A glass vial, 22 mm across and 15 g, slides from a table onto this part and rides on it down into an oven at 280 °C. There the part stays under the vial while a needle pierces the cap. It hangs from an upright 8 mm rod whose axis is 20 mm behind the vial's. The rod ends in a tang 1.8 mm long with two flats, 6 mm apart, facing sideways.

The oven's well is 22.4 mm round on the vial's axis, with a 13 mm wide slot running back to a round end centred on the rod. The well's flat floor lies 44 mm below the table's top, and the rod travels 42 mm. The push of the needle, at most 100 N, goes straight down into that floor. Output is 500 instruments a year.

The 44 mm depth and 42 mm travel fix the thickness: a 2 mm plate is level with the table at the top and rests on the well's floor at the bottom. The floor then takes the needle's push, and the plate itself carries only 15 g as a cantilever.

In plan it is a 20 mm disc with an 11 mm tongue back to the rod. That leaves 1.2 mm round the disc and 1 mm beside the tongue, so it does not rub in the well.

The tongue's eye matches the tang, with 0.04 mm of play. Over flats 5.3 mm long, that lets the disc's centre swing by 0.04 / 5.3 x 20 = 0.15 mm. A plug weld then fixes it, because a screw could work loose in the heat.

Stainless 304 resists the heat and welds well. The outline is laser-cut with an undersized eye, which is broached to size.

The part in build123d (millimetres):

```python
"""Paddle."""

from math import hypot
from build123d import *

ROD_Y = 20
ROD_D = 8
PADDLE_T = 2
PADDLE_D = 20
PADDLE_W = 11
PADDLE_PLAY = 0.04
ROD_FLATS = 6
CUT = Mode.SUBTRACT


def keyhole(d, width, reach):
    """A round of diameter d with a tongue that runs back to a round end centred on y = reach."""
    with BuildSketch() as s:
        Circle(d / 2)
        with Locations((0, reach / 2)):
            SlotOverall(reach + width, width, rotation=90)
        fillet([v for v in s.vertices() if abs(hypot(v.X, v.Y) - d / 2) < 0.01 and abs(abs(v.X) - width / 2) < 0.01], 2)
    return s.sketch


def paddle_eye():
    """It is broached to the rod's tang, which clocks the paddle for welding."""
    with BuildSketch() as s:
        Circle((ROD_D + PADDLE_PLAY) / 2)
        Rectangle(ROD_FLATS + PADDLE_PLAY, 2 * ROD_D, mode=Mode.INTERSECT)
    return s.sketch


with BuildPart() as p:
    with BuildSketch():
        add(keyhole(PADDLE_D, PADDLE_W, ROD_Y))
        add(Pos(0, ROD_Y) * paddle_eye(), mode=CUT)
    extrude(amount=PADDLE_T)

result = p.part
```
